- Job: a lengthwise member on the belly of a 50 kg cargo drone. It takes landing-leg and cargo loads into the body.
- Datum: the rear end, which meets the firewall. One M4 screw enters there, 6 mm above the belly skin.
- The belly skin lies below, along the whole length. The equipment floor rests on top at the front, 12 mm above the skin.
- M5 leg screws come up from below at 21.5, 64.5, 346.5 and 389.5 mm.
- M4 screws: cargo rack from below at 88 and 268 mm, equipment post from above at 357 mm.
- A cross wall stands 321 mm from the datum; its notch will follow this part.
- Worst load: a leg pushes up with 1,200 N at 368 mm, or pulls down with 600 N.
- 80 a year.

The floor fixes the height at 12 mm, and seven cross screws need thread in that height. A 12 mm square 6061-T6 bar gives both, with 3.5 mm of metal on each side of an M5.

Taking the cross wall as the first support, the front leg bends the bar by 1,200 x 47 mm. Over a section of 288 mm³ that is 196 MPa, against a yield of about 275 MPa. At the M5 hole nearest the wall the section drops to 168 mm³, but the lever is only 21.5 mm: 154 MPa. Behind the wall the moment dies away evenly toward the firewall, if the skin gives no help. The M4 rack hole at 268 mm therefore still sees 47,100 N mm, over 192 mm³: 245 MPa. That is the bar's highest stress. It is 11% under the typical 275 MPa, but over the 240 MPa that 6061-T6 bar is guaranteed to bear, so a bar of this alloy may bend for good in the worst landing. It must be made of 7075-T6, which yields above 450 MPa; the shape stays.

The bar is sawn to 398 mm, which leaves 8.5 mm beyond the last hole's centre, or 6 mm of metal. The cross holes are tapped right through, so a screw can enter from either side. The rear end is tapped M4, 12 mm deep, in a 15 mm hole that stops short of the nearest cross hole. A folded channel would be lighter, but would need a nut at every screw.

The model, in FreeCAD:

```python
"""Lower longeron. y runs aft: the rear end, the brief's datum, is at y = 328. z = 0 is the bar's mid-height, 6 mm above the belly skin."""

import FreeCAD as App
import Part
from FreeCAD import Vector

Y = Vector(0, 1, 0)
Z = Vector(0, 0, 1)
BODY_END = 330
LONGERON, LOWER_FRONT = 12, -70
FIREWALL_T = 2
FIREWALL_Y = BODY_END - FIREWALL_T
POST_YS = (-154, -29)
BOW_YS = (-40, 285)
LEG_BOLT_Y = 21.5
BOX_Y = 150
RACK_SCREW_Y = 90


def rod(start, way, length, d):
    return Part.makeCylinder(d / 2, length, start, way)


LONGERON_TAP = 12  # depth of the M4 thread in the rear end
LOWER_TAPS = [(y + end * LEG_BOLT_Y, 5) for y in BOW_YS for end in (-1, 1)] + [(y, 4) for y in (POST_YS[1], BOX_Y - RACK_SCREW_Y, BOX_Y + RACK_SCREW_Y)]

bar = Part.makeBox(LONGERON, FIREWALL_Y - LOWER_FRONT, LONGERON, Vector(-LONGERON / 2, LOWER_FRONT, -LONGERON / 2))
for y, d in LOWER_TAPS:
    bar = bar.cut(rod(Vector(0, y, -LONGERON / 2), Z, LONGERON, d))

rear = Vector(0, FIREWALL_Y, 0)
bar = bar.cut(rod(rear, -Y, LONGERON_TAP, 4))
bar = bar.cut(rod(rear, -Y, LONGERON_TAP + 3, 3.3))

result = bar.removeSplitter()
Part.show(result)
```
